At each end of its stroke, an air piston in a 16 mm bore must stop softly against a flat cap. This part sits on the piston's face, around a hub 8 mm across and 1.3 mm high, whose last 0.5 mm is a lip of 8.8 mm. The caps' landing faces start at 10.6 mm diameter in front and 8.7 mm behind, and reach at least 14.6 mm. It must absorb 0.29 J while 201 N keeps pushing, pass on less than 1.5 kN, and keep the hub off the cap. When the piston rests on a cap, air arriving at the bumper's edge has to get across to start the return stroke. It lives in lithium grease and dry air, may take up to 4 mm of the cylinder's length, and 6,000 are needed a year.

Polyurethane of about 95 Shore A stands repeated blows and grease, and 6,000 a year suit a small injection mould.

The ring is 14 mm across and 3 mm thick. At an estimated 1,600 N/mm it gives 0.74 mm, where 290 + 201 × 0.74 equals ½ × 1,600 × 0.74² N mm. The force is then 1.2 kN, and the hub stays 0.9 mm off the cap. Tests must confirm the stiffness. A gap of 1 mm to the bore leaves room to bulge.

The bore is 8 mm for the first 0.8 mm, which snaps under the hub's lip, and 8.8 mm above. It widens one way only, so the core pulls straight out. Three radial channels, 1.2 mm wide and 0.5 mm deep, cross the face that meets the cap and let the air in.

CAD program (CadQuery, mm):

```python
"""Bumper. It lies on the piston at z = 0; the channels let the air across its face at the end of the stroke."""

import cadquery as cq

HUB_D, HUB_H, HUB_LIP_D, HUB_LIP = 8, 1.3, 8.8, 0.5  # the bumper snaps over the lip
BUMPER_D, BUMPER_T, CHANNEL_W, CHANNEL_DEPTH, CHANNELS = 14, 3, 1.2, 0.5, 3

bumper = (
    cq.Workplane("XY")
    .circle(BUMPER_D / 2)
    .extrude(BUMPER_T)
    .faces(">Z")
    .workplane()
    .cboreHole(HUB_D, HUB_LIP_D, BUMPER_T - HUB_H + HUB_LIP)
    .polarArray(BUMPER_D / 2, 0, 360, CHANNELS)
    .rect(BUMPER_D / 2, CHANNEL_W)
    .cutBlind(-CHANNEL_DEPTH)
)

result = bumper
```
